The main electronics in a mobile robot's base must slide out backward as one unit and plug themselves in on return. Two side rails stand 171 mm apart, with facing grooves 4 mm deep and 2.5 mm high. Along them there are 430 mm between the front bulkhead and the rear gate, and 82 mm from groove floor to ceiling. The opening behind, by which the unit leaves, is 224 mm wide and ends 71 mm above the groove floor. The unit carries a computer (0.75 kg) and a motor driver (0.42 kg), each on a 96 × 150 mm base with holes at 70 × 136 mm, and two circuit boards of 104 × 150 and 88 × 150 mm with holes 5 mm in from their edges. Its connector, 132 × 24 mm with screws at ±73 mm, meets the bulkhead's with its middle 51 mm above the groove floor. Volume: 1,500 a year.

The four units add up to 384 mm of length, so they fit in one row on a flat floor and can all be reached from above. Sheet steel of 2 mm makes floor, connector wall and pull in one piece, laser-cut with four bends and then zinc-plated.

The floor is 178 mm wide and runs straight in the grooves, with 0.5 mm of play at each side and above. The upright ends must pass between the rails, so the front wall is 160 mm wide and the rear pull 110 mm. The full width stops 8 mm or more short of each end, which keeps the bends out of the grooves.

The front wall rises 68 mm and has a 133 × 25 mm window for the connector. The pull is a lip 14 mm high, with a hook in its middle. The lip alone can't be gripped: the computer's case stands only 2 mm ahead of it, and no finger fits between. So its middle 70 mm rise to 22 mm, step 20 mm backward over the gate, whose top is 17 mm above the groove floor, and turn up by 12 mm. A flat tab could only be pinched, which is a poor hold against the connector's contacts; behind the hook's edge the fingers have 22 mm to the case. The gate comes out under the hook with 1 mm or more to spare. The hook ends 9 mm short of the cover behind, and clears the range sensor at each side by 3 mm. Boards and boxes stand on pressed-in standoffs in 4.2 mm holes, since 2 mm of sheet is thin for M3 threads.

The model, in OpenSCAD:

```openscad
// Drawer. Carries computer, motor driver, power board and control board. Its nose holds their common plug, and the hook on its rear lip is the pull. +X is the robot's front; z = 0 is the ground, and the groove floor lies at z = 167.

$fn = 96;

CHASSIS_Z = 100;
CHASSIS_T = 5;
CHASSIS_TOP = CHASSIS_Z + CHASSIS_T;
SHEET = 2;
FOAM_SET = 2;
BATTERY_L = 428;
BATTERY_W = 170;
BATTERY_H = 60;
SLIDE_PLAY = 0.5;
GATE_X = -240;
RAIL_L = BATTERY_L + FOAM_SET;
RAIL_GROOVE = 4;
BULKHEAD_X = GATE_X + RAIL_L;
DRAWER_Z = CHASSIS_TOP + BATTERY_H + 2;
DRAWER_W = BATTERY_W + 2 * RAIL_GROOVE;
DRAWER_NOSE_W = 160;
DRAWER_NOSE_TOP = 235;
DRAWER_PULL_W = 110;
DRAWER_PULL_TOP = 181;
// the pull's middle steps backward over the gate at HOOK_Z and turns up, for the fingers
HOOK_W = 70;
HOOK_L = 20;
HOOK_Z = 189;
HOOK_TOP = 201;
DRAWER_PLUG = [24, 132];  // height and width
DRAWER_PLUG_Z = 218;
BOARD_EDGE = 5;
COMPUTER_X = -188;
DRIVER_X = -89;
POWER_X = 15;
CONTROL_X = 115;
POWER_L = 104;
CONTROL_L = 88;
BOARD_W = 150;
STANDOFF_D = 4.2;
FAR = 400;  // beyond the part on every side
eps = 0.01;

function four(x, y, at = [0, 0]) =
    [for (sx = [1, -1], sy = [1, -1]) at + [sx * x, sy * y]];

// The screws of a flanged connector of that height and width.
function ears(size) = [for (s = [1, -1]) [0, s * (size[1] / 2 + 7)]];

BOARD_POSTS = [
    for (board = [[POWER_X, POWER_L], [CONTROL_X, CONTROL_L]])
        each four(board[1] / 2 - BOARD_EDGE, BOARD_W / 2 - BOARD_EDGE, [board[0], 0])
];
BAY_SCREWS = [for (x = [COMPUTER_X, DRIVER_X]) each four(35, 68, [x, 0])];

function way(a, b) = (b - a) / norm(b - a);
function left(w) = [-w[1], w[0]];

// A square bend at p, as points of the centre line with their left normals.
function bend(a, p, b, r) =
    let (u = way(a, p), w = way(p, b),
         turn = sign(cross(u, w)),
         centre = p + (w - u) * r,
         steps = $fn / 4)
    [for (i = [0 : steps])
        let (s = 90 * i / steps, n = left(u) * cos(s) + left(w) * sin(s))
        [centre - turn * r * n, n]];

// Sheet t thick along a centre line in (x, z), bent at one thickness inside.
module folded(line, t, width) {
    last = len(line) - 1;
    path = concat(
        [[line[0], left(way(line[0], line[1]))]],
        [for (i = [1 : last - 1]) each bend(line[i - 1], line[i], line[i + 1], 1.5 * t)],
        [[line[last], left(way(line[last - 1], line[last]))]]
    );
    rotate([90, 0, 0])
        linear_extrude(width, center = true)
            polygon(concat(
                [for (p = path) p[0] + p[1] * t / 2],
                [for (i = [len(path) - 1 : -1 : 0]) path[i][0] - path[i][1] * t / 2]
            ));
}

// A round-cornered opening that runs forward from x, centred at height z.
module window(x, z, width, height, radius, depth = FAR) {
    translate([x, 0, z])
        rotate([90, 0, 90])
            linear_extrude(depth)
                offset(r = radius)
                    square([width - 2 * radius, height - 2 * radius], center = true);
}

DRAWER_NOSE = BULKHEAD_X - SLIDE_PLAY;
HOOK_X = GATE_X - HOOK_L + SHEET / 2;
DRAWER_LINE = [
    [HOOK_X, HOOK_TOP + SHEET],
    [HOOK_X, HOOK_Z - SHEET / 2],
    [GATE_X + SHEET / 2, HOOK_Z - SHEET / 2],
    [GATE_X + SHEET / 2, DRAWER_Z + SHEET / 2],
    [DRAWER_NOSE - SHEET / 2, DRAWER_Z + SHEET / 2],
    [DRAWER_NOSE - SHEET / 2, DRAWER_NOSE_TOP]
];

tail = GATE_X + 4 * SHEET;
nose = DRAWER_NOSE - 4 * SHEET;
half = [
    [-FAR, DRAWER_PULL_W / 2],
    [tail, DRAWER_PULL_W / 2],
    [tail, DRAWER_W / 2],
    [nose - 12, DRAWER_W / 2],
    [nose, DRAWER_NOSE_W / 2],
    [FAR, DRAWER_NOSE_W / 2]
];

module drawer() {
    difference() {
        intersection() {
            folded(DRAWER_LINE, SHEET, FAR);
            linear_extrude(2 * FAR, center = true)
                polygon(concat(
                    [for (p = half) [p[0], -p[1]]],
                    [for (i = [len(half) - 1 : -1 : 0]) half[i]]
                ));
        }

        // trims the pull to its lip and the round-cornered hook
        difference() {
            translate([-FAR, -FAR / 2, DRAWER_PULL_TOP])
                cube([FAR + tail, FAR, FAR]);
            window(-FAR - eps, HOOK_TOP - 20, HOOK_W, 40, 5);
        }

        for (p = concat(BOARD_POSTS, BAY_SCREWS))
            translate(p)
                cylinder(d = STANDOFF_D, h = 2 * FAR, center = true);

        for (p = ears(DRAWER_PLUG))
            translate([DRAWER_NOSE, p[1], DRAWER_PLUG_Z])
                rotate([0, 90, 0])
                    cylinder(d = STANDOFF_D, h = 20, center = true);

        window(0, DRAWER_PLUG_Z, DRAWER_PLUG[1] + 1, DRAWER_PLUG[0] + 1, 2);
    }
}

drawer();
```
